Please design the fixed core of a drone's outer-rotor motor. It holds the bearings and the wound stator, and passes 57 N of upward thrust and 1.5 N m of torque to the mount below.

Heights are from the mount's face, on the rotor axis. The mount has a recess 38.6 mm across and 1 mm deep, and four M3 screws from below on a 25 mm circle, reaching 5.2 mm above its face. Two bearings, 8 x 16 x 5 mm, have their lower faces at 1 and 18.5 mm. A 0.8 mm wave spring sits under the upper one and pushes it up with 25 N. Between their inner rings turns a spacer 10.4 mm across. The shaft's collar pulls the lower bearing upward.

The stator has a 20 mm bore, is 8 mm high, starts at 10 mm and is glued on. Its windings reach down to 7 mm, from radius 21 outward. The turning bell passes 24.2 mm up. 400 a year, used in drizzle.

Everything here is round and shares one axis, so I turn it from 6061-T6 bar, then mill and tap the flange.

Thrust pulls the lower bearing up, so its seat opens downward and ends in a shoulder at 6 mm. The wave spring's 25 N reaches it too, through the upper bearing and the shaft. The shoulder's ring, from 14 to 16 mm across, sees (57 + 25) N / 47 mm² = 1.7 MPa, which is little for this aluminium. The lower seat is 15.99 mm, a light press. The upper is 16.01 mm, so that its bearing can slide on the wave spring. The 14 mm bore between them clears the spacer by 1.8 mm all round.

Outside, a 19.96 mm spigot centres the stator, which rests on a 21.5 mm shoulder at 10 mm. Nothing keys it, so the glue in the bore carries the torque: 1.5 N m / 0.01 m = 150 N on 500 mm², or 0.3 MPa, a small part of what a retaining compound holds. The spigot ends at 23.5 mm, level with the upper bearing and 0.7 mm below the bell.

The flange is 38 mm across and 5.5 mm thick, enough for the screws' 5.2 mm of thread. Torque loads each screw with 1.5 / (4 x 0.0125) = 30 N. Four notches, 11 mm wide, are cut into its rim.

CAD program (build123d, mm):

```python
"""Motor base."""

import math
from build123d import *

BASE_D, BASE_T, BASE_SCREW_R, BASE_NOTCH = 38, 5.5, 12.5, (11, 14)
BASE_SHOULDER, STATOR_BORE, BASE_H = 21.5, 20, 23.5
BEARING, BEARING_Z = (8, 16, 5), (1, 18.5)  # 688: bore, outside, width
PRELOAD = (15.6, 12, 0.8)
STATOR_Z = 10
PRESS, PLAY = 0.02, 0.04  # on the diameter, of metal in metal
SUB = Mode.SUBTRACT


def sin(angle):
    return math.sin(math.radians(angle))


def cos(angle):
    return math.cos(math.radians(angle))


def posts(points, d, z0, z1, mode=Mode.ADD):
    """Upright bosses, or holes."""
    add([Solid.make_cylinder(d / 2, abs(z1 - z0), Plane((x, y, min(z0, z1)))) for x, y in points], mode=mode)


def outline(points, plane=Plane.XY, radius=0):
    """A polygon on a plane. A point's third value, or else radius, rounds its corner; a negative one chamfers it."""
    with BuildSketch(plane) as sketch:
        with BuildLine():
            Polyline([p[:2] for p in points], close=True)
        make_face()
        for p in points:
            if r := p[2] if len(p) > 2 else radius:
                (fillet if r > 0 else chamfer)(sketch.vertices().sort_by_distance((*p[:2], 0))[0], abs(r))
    return sketch.sketch


def slab(points, z0, z1, mode=Mode.ADD, radius=0, plane=Plane.XY):
    extrude(outline(points, plane.offset(z0), radius), z1 - z0, dir=plane.z_dir, mode=mode)


def rectangle(x, y, w, h):
    return [(x - w / 2, y - h / 2), (x + w / 2, y - h / 2), (x + w / 2, y + h / 2), (x - w / 2, y + h / 2)]


def turned(points, mode=Mode.ADD):
    """A profile of (radius, z), revolved about z."""
    add(revolve(outline(points, Plane.XZ), Axis.Z, mode=Mode.PRIVATE), mode=mode)


def base_screws():
    return [(BASE_SCREW_R * cos(a), BASE_SCREW_R * sin(a)) for a in range(45, 360, 90)]


BASE_SPIGOT, BASE_RIB = (STATOR_BORE - PLAY) / 2, BEARING[1] / 2 - 1
BASE_OUTSIDE = [(BASE_SPIGOT, BASE_H, -0.5), (BASE_SPIGOT, STATOR_Z), (BASE_SHOULDER / 2, STATOR_Z), (BASE_SHOULDER / 2, BASE_T, 0.8), (BASE_D / 2, BASE_T), (BASE_D / 2, 0)]
UPPER_SEAT, LOWER_SEAT = ([(d / 2, mouth, -0.3), (d / 2, floor), (BASE_RIB, floor)]
                          for d, mouth, floor in ((BEARING[1] + PRESS / 2, BASE_H, BEARING_Z[1] - PRELOAD[2]), (BEARING[1] - PRESS / 2, 0, BEARING_Z[0] + BEARING[2])))

with BuildPart() as p:
    turned([*BASE_OUTSIDE, *LOWER_SEAT, *reversed(UPPER_SEAT)])
    for a in range(0, 360, 90):
        slab(rectangle(BASE_NOTCH[1] + 6, 0, 12, BASE_NOTCH[0]), 0, BASE_T, SUB, 3.5, Plane(Rot(0, 0, a)))
    posts(base_screws(), 3, 0, BASE_T, SUB)

result = p.part
```
